We need the cross-piece that closes the carrying handle of a 20.4 kg sewer crawler. People carry the crawler by it and hang it from a rope down manholes, so allow 500 N at its middle, snatch included.

Two side bars, 6 mm thick, end in flat undersides 42 mm long. Datum: the front end of those flats, on the crawler's centre line. The bars' outer faces are 73 mm to each side. Your piece joins them from below and runs rearward.

Thrown forward, the handle stops above the camera head, which stays clear of your piece. Folded back, it lies about 5 mm above the tether's plug, 34 mm across. When the tether is hauled upward, the plug pushes the piece up from below and must not catch on it.

It lives in sewage and is gripped with gloves. 120 a year.

A flat U, laser-cut from 6 mm 304 plate, does this without bending, and the stainless needs no coating that a rope would wear off.

The band is 12 mm wide. Under each 6 mm bar that leaves a 6 mm ledge on the inside, 4 mm of it flat, where a TIG fillet can run along the lap.

Treated as a beam over the 134 mm between the legs' middles, 500 N gives 16.8 N m, and about 135 MPa in the rounded section. 304 yields at about 205 MPa.

The legs run straight for 32 mm and then turn through 55 mm outer corners, so a rope slides to the middle. By the end of the 42 mm lap the edge has drifted less than 1 mm from the bar. The U is 87 mm long.

The lower outer edge is milled to a 3 mm radius, so a rising plug lifts the handle instead of hooking it.

Rope and fingers pull on the inner face, only 6 mm wide, and its edges, left as sharp as the laser cuts them, would cut into rope and gloves. So both inner edges are rounded to 2 mm, and the upper outer one is broken by 0.5 mm. The stress above allows for this and is still well under yield.

CAD program (CadQuery, mm):

```python
"""Bail bow. Its open end on y = 0, its underside on z = 0; the side bars' flats lie on its top, at z = 6."""

import cadquery as cq

DECK_X = 57
RAIL_T = 5
BAIL_T = 6
BAIL_GAP = 4
BAIL_X = DECK_X + RAIL_T + BAIL_GAP + 1
BOW_START = -305
BOW_END = -392
BOW_W = 12
BOW_R = 55
BOW_ROUND = 3  # of the lower outer edge, which rides up the plug when the tether is hauled
BOW_GRIP = 2  # radius of both inner edges, on which rope and gloved fingers pull
BOW_EDGE = 0.5  # the upper outer edge is broken by so much


def plate(x, y0, y1, r):
    """A plate from y0 to y1, x to either side, its corners at y0 rounded."""
    return (
        cq.Workplane("XY", origin=(0, y0, 0))
        .box(2 * x, y1 - y0, BAIL_T, centered=(True, False, False))
        .edges("|Z and <Y")
        .fillet(r)
    )


x, end = BAIL_X + BAIL_T, BOW_END - BOW_START
bow = (
    plate(x, end, 0, BOW_R)
    .faces("<Z")
    .edges("not >Y")
    .fillet(BOW_ROUND)
    .faces(">Z")
    .edges("not >Y")
    .chamfer(BOW_EDGE)
    .cut(plate(x - BOW_W, end + BOW_W, 1, BOW_R - BOW_W))
    .edges("|X")
    .edges(">>Y[-2]")
    .fillet(BOW_GRIP)  # from the middle it runs on round the corners and along the legs
)

result = bow
```
